- Holds a fixed blade above a moving one, and guides the moving one's rods. Datum: cylinder axis, underside of this part; z up, y to the rear. The gap must be open toward +x.
- Body: a fork 12.8 mm wide with 5 mm dowels at x = ±22.5, z = 7.5 and 27.5. Its front cheek has an M4 thread at x = 0, z = 27 for the screw that locks the stop.
- Rods: 8 mm, at x = ±10, each in two bushes 10 × 15 mm.
- Moving stack: 50 mm long, 12.7 mm thick. Its underside comes down to z = 35, screw heads to 34.5, and must meet an adjustable, lockable stop at the centre.
- Fixed blade: 51 × 17.5 × 4.4 mm, edge at z = 89, back at y = 6.6. It has M4 threads at x = ±14, z = 100.5, and needs fine height setting.
- Load: 1960 N upward anywhere along the edge.
- Room: x from −70 to 35, z up to 135.
- 400 a year.

Stiffness decides the material: the spine must hardly open under 1960 N. C45 plate is laser cut oversize, then milled to 12.7 mm and zinc plated. The spine is 24.5 mm wide.

The arm is rebated from both sides to a 4.4 mm web. The blade lies in the rear rebate, its screws pass through vertical slots, and tapped holes from the top take setting studs. A slot and a stud hole together make the weakest section, about 300 mm³. It sees 98 MPa with a central cut and 260 MPa with one at the open end, below a yield of roughly 340 MPa.

In the foot, the lower dowels get a close hole and a slot, so they locate without fighting. The upper holes have 0.2 mm of play. Bush seats are reamed from below, 30.2 mm deep, and leave a lip at the top. The stop screw's hole has 17 mm of thread, and a cross hole takes its lock.

The part in CadQuery (millimetres):

```python
"""Frame. C-frame; the origin is on the cylinder's axis, in the underside of the foot."""

from math import radians, tan
import cadquery as cq

M4 = (4, 0.7, 3.3)
M4_CLEAR = 4.5
LEAD_IN, EDGE_BREAK = 0.5, 0.3
DRILL_ANGLE = 118
BODY_TOP = 134.5
FOOT_Z = 100.5
DOWEL_D = 5
DOWEL_X = 22.5
DOWEL_ZS = (108, 128)
DOWEL_SLIP, DOWEL_SLOT, DOWEL_CLEAR = 5.03, 0.4, 5.2
LOCK_Z = 127.5
ROD_HOLE = 8.3
ROD_PITCH = 20
BUSH_D = 10
BUSH_REAM_DEPTH, BUSH_DRILL_D, BUSH_DRILL_DEPTH = 30.2, 9.8, 30.8
FRAME_T, FRAME_TOP, FRAME_BACK, SPINE_X, ARM_END, FOOT_END = 12.7, 220, -59.5, -35, 25, 30.3
ARM_Z, OUTER_R, INNER_R, TOE_R = 195.5, 30, 8, 2
REBATE_X, REBATE_Z, REBATE_R, WEB_T = -26, 208, 3.2, 4.4
EYE_D, EYE_AT = 13.5, (-40.5, 121.5)
SMALL_HOLE_D, SMALL_HOLES = 5.5, ((-47.5, 165.5), (0, 213.5))
CLAMP_PITCH = 28
CLAMP_Z = 201
CLAMP_RISE, CLAMP_DROP = 0.5, 1  # the fixed blade's travel in its slots
STUD_XS, STUD_Y, STUD_TAP_DEPTH, STUD_DRILL_DEPTH = (-15, 19.5), 2.7, 14.1, 15.2
STOP_THREAD = 17
PAD_HOLE = 3.2
PAD_MOUTH_DEPTH = 1.6
FIXED_L = 51
FIXED_H = 17.5
FOOT_H = BODY_TOP - FOOT_Z
WEB_Y = WEB_T / 2
REBATE_DEPTH = FRAME_T / 2 - WEB_Y


def pair(pitch):
    return (-pitch / 2, pitch / 2)


ROD_XS = pair(ROD_PITCH)
DOWELS = [(x, z) for z in DOWEL_ZS for x in (-DOWEL_X, DOWEL_X)]
LOCATING_DOWEL, SLOT_DOWEL, *TIE_DOWELS = DOWELS
STUD_HOLES = [(side * x, side * STUD_Y) for side in (1, -1) for x in STUD_XS]  # the second pair serves a blade in the front rebate


def point_length(d):
    return d / 2 / tan(radians(DRILL_ANGLE / 2))


def turned(plane, *points):
    return cq.Workplane(plane).polyline(points).close().revolve(360, (0, 0), (0, 1))


FRAME_OUTLINE = [(x, z - FOOT_Z, r) for x, z, r in [
    (FOOT_END, FOOT_Z, 0), (FOOT_END, BODY_TOP, TOE_R), (SPINE_X, BODY_TOP, INNER_R), (SPINE_X, ARM_Z, INNER_R),
    (ARM_END, ARM_Z, 0), (ARM_END, FRAME_TOP, 0), (FRAME_BACK, FRAME_TOP, OUTER_R), (FRAME_BACK, FOOT_Z, OUTER_R)]]

frame = cq.Workplane("XZ").polyline([(x, z) for x, z, _ in FRAME_OUTLINE]).close().extrude(FRAME_T / 2, both=True)
for x, z, r in FRAME_OUTLINE:
    if r:
        frame = frame.edges(cq.selectors.NearestToPointSelector((x, 0, z))).fillet(r)
frame = frame.faces("|Y").edges().chamfer(EDGE_BREAK)

# Slots let the fixed blade be set up or down
holes = (
    cq.Workplane("XZ")
    .pushPoints([(EYE_AT[0], EYE_AT[1] - FOOT_Z)])
    .circle(EYE_D / 2)
    .pushPoints([(x, z - FOOT_Z) for x, z in SMALL_HOLES])
    .circle(SMALL_HOLE_D / 2)
    .pushPoints([(x, CLAMP_Z + (CLAMP_RISE - CLAMP_DROP) / 2 - FOOT_Z) for x in pair(CLAMP_PITCH)])
    .slot2D(CLAMP_RISE + CLAMP_DROP + M4_CLEAR, M4_CLEAR, 90)
    .pushPoints([(LOCATING_DOWEL[0], LOCATING_DOWEL[1] - FOOT_Z)])
    .circle(DOWEL_SLIP / 2)
    .pushPoints([(SLOT_DOWEL[0], SLOT_DOWEL[1] - FOOT_Z)])
    .slot2D(DOWEL_SLOT + DOWEL_SLIP, DOWEL_SLIP)
    .pushPoints([(x, z - FOOT_Z) for x, z in TIE_DOWELS])
    .circle(DOWEL_CLEAR / 2)
    .extrude(FRAME_T, both=True)
)
frame = frame.cut(holes)

# A rebate on each side of the arm leaves the web for the fixed blade
rebate = cq.Workplane("XY").box(2 * FIXED_L, REBATE_DEPTH, 2 * FIXED_H).edges("|Y").fillet(REBATE_R)
for side in (-1, 1):
    frame = frame.cut(rebate.translate(
        (REBATE_X + FIXED_L, side * (WEB_Y + REBATE_DEPTH / 2), REBATE_Z - FOOT_Z - FIXED_H)))

stud_hole = turned(
    "XZ",
    (0, 0), (M4[0] / 2, 0), (M4[0] / 2, -STUD_TAP_DEPTH), (M4[2] / 2, -STUD_TAP_DEPTH),
    (M4[2] / 2, -STUD_DRILL_DEPTH), (0, -STUD_DRILL_DEPTH - point_length(M4[2])))
for x, y in STUD_HOLES:
    frame = frame.cut(stud_hole.translate((x, y, FRAME_TOP - FOOT_Z)))

# Dowel holes are countersunk on both sides
mouth_r = DOWEL_D / 2 + EDGE_BREAK
countersinks = turned(
    "XY",
    (0, -FRAME_T / 2), (mouth_r, -FRAME_T / 2), (mouth_r - LEAD_IN, -FRAME_T / 2 + LEAD_IN),
    (mouth_r - LEAD_IN, FRAME_T / 2 - LEAD_IN), (mouth_r, FRAME_T / 2), (0, FRAME_T / 2))
for x, z in DOWELS:
    frame = frame.cut(countersinks.translate((x, 0, z - FOOT_Z)))

# Bush seats open from below
bush_seat = turned(
    "XZ",
    (0, 0), (BUSH_D / 2 + EDGE_BREAK, 0), (BUSH_D / 2, EDGE_BREAK), (BUSH_D / 2, BUSH_REAM_DEPTH),
    (BUSH_DRILL_D / 2, BUSH_REAM_DEPTH), (BUSH_DRILL_D / 2, BUSH_DRILL_DEPTH),
    (ROD_HOLE / 2, BUSH_DRILL_DEPTH + point_length(BUSH_DRILL_D - ROD_HOLE)), (ROD_HOLE / 2, FOOT_H), (0, FOOT_H))
for x in ROD_XS:
    frame = frame.cut(bush_seat.translate((x, 0, 0)))

# Stop screw, and the hole for its lock pad. Its ISO 2936 2 mm key stands 18 high and fits under the raised moving stack, whose underside is then at z = 55
stop_hole = turned(
    "XZ",
    (0, 0), (M4_CLEAR / 2, 0), (M4_CLEAR / 2, FOOT_H - STOP_THREAD),
    (M4[0] / 2, FOOT_H - STOP_THREAD + point_length(M4_CLEAR - M4[0])), (M4[0] / 2, FOOT_H), (0, FOOT_H))
frame = frame.cut(stop_hole)
frame = (
    frame.copyWorkplane(cq.Workplane("XZ", origin=(0, -FRAME_T / 2, 0)))
    .pushPoints([(0, LOCK_Z - FOOT_Z)])
    .cboreHole(PAD_HOLE, M4_CLEAR, PAD_MOUTH_DEPTH, FRAME_T / 2)
)

result = frame
```
